- One of two facing discs that join the rim of a 580 mm vehicle wheel to its hub.
- Datum: the wheel's middle plane and axis.
- At the hub, the disc lies on the end of a 75 mm round block, 15 mm from the datum plane. A 48 mm spigot passes through, and four M6 screws on a 60 mm circle clamp the disc.
- The rim's inside diameter is 484 mm. Both discs are welded to it at the datum plane.
- Six M5 screws on a 460 mm circle hold the posts of a hand rim.
- Loads: 2,000 N radially, 90 N·m of drive torque, and side thrust in turns.
- The wheel is in full view.
- Four a year.

Side thrust settles the shape. A single flat disc would flex like a drumhead. Two shallow cones, 30 mm apart at the hub and touching at the rim, take the thrust as push and pull in their skins.

Each disc is spun from 1.5 mm aluminium 5052-H32, which forms well and welds to the rim. It is flat out to a 45 mm radius, a little beyond the block's edge. It then rises 15 mm as a cone to 220 mm, and ends in a flat brim. The two brims meet face to face, so the weld has 3 mm of metal, and the hand rim's posts get a flat seat.

The torque puts 90 / 0.03 / 4 = 750 N on each hub screw. If one disc took it all, the pressure in its holes would be 750 / (6 × 1.5) = 83 MPa, which the sheet carries.

CAD program (build123d, mm):

```python
"""Wheel disc. Its z points into the wheel, from the face that lies on the round block's end; the wheel's middle plane is at z = 15."""

import math
from build123d import *

BEAD_R = 250.5
RIM_WALL = 2
RIM_WELL = 6.5
RIM_BORE_R = BEAD_R - RIM_WELL - RIM_WALL
DISC_T = 1.5
DISC_FLAT = 45
DISC_BRIM = 220
DISH = 15
PUSH_R = 244
PUSH_D = 16
POST_D = 12
POSTS = 6
POST_R = PUSH_R - (PUSH_D + POST_D) / 2
SPIGOT_D = 48
HUB_PCD = 60
HUB_SCREWS = 4


def polar(r, angle, about=(0, 0)):
    return (about[0] + r * math.cos(math.radians(angle)), about[1] + r * math.sin(math.radians(angle)))


def bores(holes):
    """Drilled holes, each given as mouth, direction, diameter, depth."""
    return [Solid.make_cylinder(d / 2, depth, Plane(at, z_dir=along)) for at, along, d, depth in holes]


WHEEL_BOLTS = [polar(HUB_PCD / 2, (k + 0.5) * 360 / HUB_SCREWS) for k in range(HUB_SCREWS)]
POST_PLACES = [polar(POST_R, k * 360 / POSTS) for k in range(POSTS)]
DISC_PROFILE = [(SPIGOT_D / 2 + 0.15, 0), (DISC_FLAT, 0), (DISC_BRIM, DISH), (RIM_BORE_R, DISH)]
DISC_HOLES = ([((x, y, 0), (0, 0, -1), 6.6, DISC_T + 1) for x, y in WHEEL_BOLTS]
              + [((x, y, DISH), (0, 0, -1), 5.5, DISC_T + 1) for x, y in POST_PLACES])

with BuildPart() as disc:
    with BuildSketch(Plane.XZ):
        Polygon([(r, z - DISC_T) for r, z in DISC_PROFILE] + DISC_PROFILE[::-1], align=None)
    revolve(axis=Axis.Z)
    add(bores(DISC_HOLES), mode=Mode.SUBTRACT)

result = disc.part
```
